- Holds two worms in a camera head: one pans it, the other tilts it.
- Datum: the pan axis where it meets the head's floor; z up.
- Pan wheel: 63.2 mm outside, level, mid-plane at z = 12.4. Tilt wheel: the same size, 8 mm wide, upright at x = 46, axis at z = 49.
- Both worms lie along y at z = 12.4, at x = −36.6 and x = 46, in bearings of 16 mm outside diameter.
- End plates at y = ±36 take up to 630 N of worm thrust. Each has M3 holes at (x, z) = (−48.5, 5.7), (−25.5, 20), (32.5, 5.7) and (53.5, 22).
- Four M4 screws come up through the floor at (±24, ±30).
- A switch stands at (32, 20.5) on z = 25, on an M3 screw.
- The pan wheel is already fitted, so its worm must move 3 mm sideways into mesh.
- 60 a year.

Gear mesh depends on where the two worm bores lie, so they belong in one piece. I mill it from a 6061 block, 109.5 × 72 × 25 mm. Each 16 mm bore is reamed right through from one side, so the bearings at its two ends line up.

The pan wheel stands in an opening 66 mm wide and 68 mm long. It leaves 1.4 mm beside the wheel on the worm's side and 3.4 mm opposite. The frame can therefore come down 3 mm off and then slide into mesh. The opening cuts into the pan worm's bore, and the teeth meet there.

The tilt wheel dips in from above through a 12 × 44 mm pocket, 2 mm clear on each side. Beyond its bore the end wall is still 2.5 mm. The thrust goes into the end plates, so the bores need no shoulders. All fixings are tapped into the block.

The model, in build123d:

```python
"""Worm frame. z = 0 stands on the body's floor."""

import math
from build123d import *

B688 = (8, 16, 5)
LEAD_IN = 0.5  # chamfer at the mouth of a seat
FLOOR_Z = 605
TILT_Z = 654
MODULE = 1
TEETH = 60
WORM_D = 13
HELIX = math.degrees(math.asin(MODULE / WORM_D))
WHEEL_D = MODULE * TEETH / math.cos(math.radians(HELIX))
WORM_CENTRES = round((WHEEL_D + WORM_D) / 2, 1)
WORM_Z, WORM_X = TILT_Z - WORM_CENTRES, {"Pan": -WORM_CENTRES, "Tilt": 46}
FRAME_X, FRAME_Y, FRAME_H, FRAME_SCREWS, FRAME_HOLE, MESH_SHIFT = (-53, 56.5), 36, 25, (48, 60), 66, 3
PLATE_SCREWS = [(-48.5, 5.7), (-25.5, 20), (32.5, 5.7), (53.5, 22)]  # x and height: one on each side of each worm's bearings
TILT_SWITCH = (32, 20.5)
UP = (0, 0, 1)
DOWN = (0, 0, -1)
AHEAD = (1, 0, 0)
LEFT = (0, 1, 0)
RIGHT = (0, -1, 0)
HANGING = (Align.CENTER, Align.CENTER, Align.MAX)


def plane(origin, normal, x_dir=None):
    """The plane through origin; its x lies along the product's x unless that is its normal."""
    normal = Vector(normal).normalized()
    x_dir = Vector(x_dir or (AHEAD if abs(normal.X) < 0.9 else LEFT))
    return Plane(origin, x_dir - normal * x_dir.dot(normal), normal)


def at(origin, normal=UP, x_dir=None):
    return plane(origin, normal, x_dir).location


def corners_of(width, depth):
    return [(i * width / 2, j * depth / 2) for i in (1, -1) for j in (1, -1)]


def drill(diameter, depth, points, face=Plane.XY):
    """Holes that go into the piece from points on a face."""
    with Locations(*[face.location * Pos(*p) for p in points]):
        Cylinder(diameter / 2, depth, align=HANGING, mode=Mode.SUBTRACT)


def lead_in(diameter, points, face=Plane.XY, size=LEAD_IN):
    """A 45 degree chamfer at the mouth of each hole."""
    with Locations(*[face.location * Pos(*p) for p in points]):
        Cone(diameter / 2 - 1, diameter / 2 + size, size + 1, align=HANGING, mode=Mode.SUBTRACT)


TILT_WHEEL_ROOM = (12, 44, 3.5)

with BuildPart() as frame:
    with BuildSketch():
        with Locations((sum(FRAME_X) / 2, 0)):
            Rectangle(FRAME_X[1] - FRAME_X[0], 2 * FRAME_Y)
    extrude(amount=FRAME_H)
    with BuildSketch():  # room for the pan wheel, longer on one side, so that the worm slides into mesh
        with Locations(((MESH_SHIFT - 1) / 2, 0)):
            SlotCenterToCenter(MESH_SHIFT - 1, FRAME_HOLE)
    extrude(amount=FRAME_H, mode=Mode.SUBTRACT)
    with BuildSketch(Plane.XY.offset(FRAME_H)):  # room for the tilt wheel
        with Locations((WORM_X["Tilt"], 0)):
            RectangleRounded(*TILT_WHEEL_ROOM)
    extrude(amount=WORM_Z - FLOOR_Z - FRAME_H, mode=Mode.SUBTRACT)
    for way in (LEFT, RIGHT):
        with Locations(*[at((x, way[1] * FRAME_Y, z), way) for x, z in PLATE_SCREWS]):
            Cylinder(1.5, 8, align=HANGING, mode=Mode.SUBTRACT)
        for x in WORM_X.values():
            lead_in(B688[1], [(0, 0)], plane((x, way[1] * FRAME_Y, WORM_Z - FLOOR_Z), way))
    drill(B688[1], 2 * FRAME_Y, [(x, WORM_Z - FLOOR_Z, FRAME_Y) for x in WORM_X.values()], Plane.XZ)
    drill(4, 11, corners_of(*FRAME_SCREWS), plane((0, 0, 0), DOWN))
    drill(3, 8, [TILT_SWITCH], Plane.XY.offset(FRAME_H))

result = frame.part
```
